A table controller for hand training has three push keys. The same key must serve all three places.

Datum: the underside of the top panel, z upward.

- Panel 2 mm thick with a 10.5 mm hole, and a recess round it on the underside, 12.8 mm across and 0.4 mm deep. On it lies a 1 mm window with an 11.2 mm hole.
- Below is a tactile switch with a 3.5 mm plunger, its top at z = -0.6. The switch body is 6 x 6 mm, its top at z = -1.5. It needs 3.5 N and moves 0.25 mm.
- The key must be felt by a fingertip above the window, but stay below the surrounding frame at z = 4.5.
- It can't fall out upward, and mustn't hold its switch down at rest.
- 90,000 a year.

With only 0.25 mm of travel, the length from fingertip to switch matters most. A central stem, about 2 mm thick, ends at z = -0.6, right on the plunger. The switch's own spring lifts the key, so no other spring is needed.

The cap is 10 mm across, which leaves 0.25 mm all round in the panel. Its top is at z = 3.9: 0.9 mm above the window to be felt, and 0.6 mm below the frame. The edge has a 0.6 mm round.

A 12 mm flange, 1 mm thick, traps the key under the panel. The recess lets it rise 0.4 mm, so the panel doesn't press on the switch. Below the flange, 0.5 mm stays free above the switch body, twice the travel.

It is injection moulded in ABS and hollowed from below to a wall of about 1.1 mm and a top of 1.4 mm. The mould parts at the flange, and its gate there is hidden.

The model, in CadQuery:

```python
"""Key. Its flange lies under the deck; its stem stands on the switch."""

import cadquery as cq

WALL = 2
DECK_Z = 41.5
FACE_T = 1
KEY_D = 10
KEY_FLANGE = 12
KEY_PROUD = 0.9
KEY_TOP = WALL + FACE_T + KEY_PROUD
BOARD_Z = 35
BOARD_T = 1.6
BOARD_TOP = BOARD_Z + BOARD_T
PLUNGER_H = 4.3

r, top, stem = KEY_D / 2, KEY_TOP, BOARD_TOP + PLUNGER_H - DECK_Z
outline = [
    (0, top),
    (r - 0.1, top),
    (r, 0),
    (KEY_FLANGE / 2, 0),
    (KEY_FLANGE / 2, -1),
    (r - 1.1, -1),
    (r - 1.2, top - 1.4),
    (1.1, top - 1.4),
    (1, stem),
    (0, stem),
]

result = (
    cq.Workplane("XZ")
    .polyline(outline)
    .close()
    .revolve(360, (0, 0, 0), (0, 1, 0))
    .edges(">Z")
    .fillet(0.6)
)
```
